The right-hand prong of a robot's wrist fork, seen from behind, holds a belt drive that needs a cover against spatter and water. Datum is the centre of the prong's rounded tip, on its machined face; positions are rearward and up. The prong's outline has a 47.5 mm radius at the tip, a lower edge that rises from there to 33.5 mm down at 202 mm back and then runs level, and an upper edge that arches to 76.5 mm, and ends 359.5 mm back. M4 threads, 9 mm deep, are at (37, 47), (117, 60), (210, 71), (353, 64), (351, −22), (272, −27), (182, −28), (107, −32) and (37, −38). A soft gasket leaves a 1 mm gap. Pulleys and their end screws turn up to 13 mm above the face. The fork has to enter narrow frames, so the cover may stand out 20 mm at most. 3,000 a year.

Height decides the section. The cover is 16.5 mm deep with a 3.5 mm top, so its inside lies 14 mm above the prong's face, counting the gasket gap, and clears the turning parts by about 1 mm.

It is pressure die cast in A380: at this volume the die pays for a thin shell with nine bosses, and all holes come from the die. The joint face is then skimmed flat.

No screw stands at the tip, where the drive fills the prong. The cover must press the gasket there by its own stiffness, and the continuous side wall gives it that.

The outline is flush with the prong's edge, which leaves no ledge for spatter. Heads sink into recesses 8.5 mm above the joint, which suits M4 × 16 screws and leaves nothing proud to catch on the work.

The model, in CadQuery:

```python
"""Twist cover.

x runs rearward, y outward and z up. The datum, the tip's centre on the prong's face, lies at (-1082, 95, 0);
the cover's joint face is at y = 96.
"""

import math
import cadquery as cq

WRIST_X = -1082
BEND = (WRIST_X, 0)
DRAFT = 1.5
DIE_DRAFT = 2
FORK_SPONGE_GAP = 1
CLEAR = 4.5
COUNTERBORE = 7.5


def polar(r, angle, at):
    return at[0] + r * math.cos(math.radians(angle)), at[1] + r * math.sin(math.radians(angle))


def inset(rim, by):
    return [(u, v, r - by) for u, v, r in rim]


def arcs(rim):
    """Start, middle and end of the arc that each circle gives to the rim."""
    normals = [math.degrees(math.atan2(b[1] - a[1], b[0] - a[0]) - math.acos((a[2] - b[2]) / math.dist(a[:2], b[:2])))
               for a, b in zip(rim, rim[1:] + rim[:1])]
    out = []
    for (u, v, r), first, last in zip(rim, normals[-1:] + normals, normals):
        sweep = (last - first) % 360 if r > 0 else -((first - last) % 360)
        out.append([polar(r, first + sweep * k / 2, (u, v)) for k in range(3)])
    return out


def outline(rim, level):
    bows = arcs(rim)
    path = cq.Workplane("XZ", origin=(0, level, 0)).moveTo(*bows[0][0])
    for (_, middle, end), after in zip(bows, bows[1:] + bows[:1]):
        path = path.threePointArc(middle, end).lineTo(*after[0])
    return path.close().val()


def slab(rim, start, end, draft):
    """The rim drawn from start to end, narrowing by the draft."""
    far = inset(rim, abs(end - start) * math.tan(math.radians(draft)))
    return cq.Workplane(obj=cq.Solid.makeLoft([outline(rim, start), outline(far, end)], True))


FORK_SIDE = [(*BEND, 50), (-880, -836, -800), (-738, -18, 18), (-734, 65, 14), (-860, -521, 600)]
TWIST_FLOOR, PRONG_DEPTH = 85, 10
TWIST_FACE = TWIST_FLOOR + PRONG_DEPTH
FORK_COVER = inset(FORK_SIDE, 2.5)
COVER_SCREWS = [(-1045, 47), (-965, 60), (-872, 71), (-729, 64), (-731, -22), (-810, -27), (-900, -28), (-975, -32), (-1045, -38)]
COVER_WALL, COVER_DRAFT, COVER_STOCK = 3.5, 3, 0.8
COVER_LEVEL = TWIST_FACE + FORK_SPONGE_GAP
COVER_DEPTH, COVER_EDGE, COVER_SCREW, COVER_HEAD = 16.5, 5, 4, 8.5


def rise(height):
    return COVER_LEVEL + height


def wall_way(rim, at):
    """The angle at which the nearest wall of the rim lies from a point."""
    bows = arcs(rim)
    spots = []
    for (u, v, r), (start, middle, end), after in zip(rim, bows, bows[1:] + bows[:1]):
        foot = polar(abs(r), math.degrees(math.atan2(at[1] - v, at[0] - u)), (u, v))
        if math.dist(foot, middle) <= math.dist(start, middle):
            spots.append(foot)
        du, dv = after[0][0] - end[0], after[0][1] - end[1]
        k = ((at[0] - end[0]) * du + (at[1] - end[1]) * dv) / (du**2 + dv**2)
        k = min(max(k, 0), 1)
        spots.append((end[0] + k * du, end[1] + k * dv))
    wall = min(spots, key=lambda p: math.dist(p, at))
    return math.degrees(math.atan2(wall[1] - at[1], wall[0] - at[0]))


def cover_boss(at):
    """A screw boss that widens into the nearest wall."""
    way, r = wall_way(FORK_COVER, at), COVER_SCREW + 2 + COVER_DEPTH / 24
    return slab([(*at, r), (*polar(20, way, at), r + 10)], rise(COVER_DEPTH), rise(-4), 2.5)


def head_pin(at):
    length = COVER_DEPTH + 1 - COVER_HEAD
    r = COUNTERBORE / 2
    return cq.Solid.makeCone(r, r + length * math.tan(math.radians(DIE_DRAFT)), length,
                             cq.Vector(at[0], rise(COVER_HEAD), at[1]), cq.Vector(0, 1, 0))


def shank_pin(at):
    length = COVER_HEAD + 2
    r = CLEAR / 2
    return cq.Solid.makeCone(r, r + length * math.tan(math.radians(DRAFT)), length,
                             cq.Vector(at[0], rise(COVER_HEAD), at[1]), cq.Vector(0, -1, 0))


# The rim is given at COVER_STOCK below the joint face
joint_rim = inset(FORK_COVER, COVER_STOCK * math.tan(math.radians(COVER_DRAFT)))
skin = slab(joint_rim, rise(0), rise(COVER_DEPTH), COVER_DRAFT).faces(">Y").edges().fillet(COVER_EDGE)

room = (
    slab(inset(FORK_COVER, COVER_WALL), rise(-COVER_STOCK - 1), rise(COVER_DEPTH - COVER_WALL), COVER_DRAFT)
    .faces(">Y").edges().fillet(COVER_EDGE - 3)
)
for at in COVER_SCREWS:
    room = room.cut(cover_boss(at))

part = skin.cut(room)
for at in COVER_SCREWS:
    part = part.cut(head_pin(at)).cut(shank_pin(at))

result = part
```
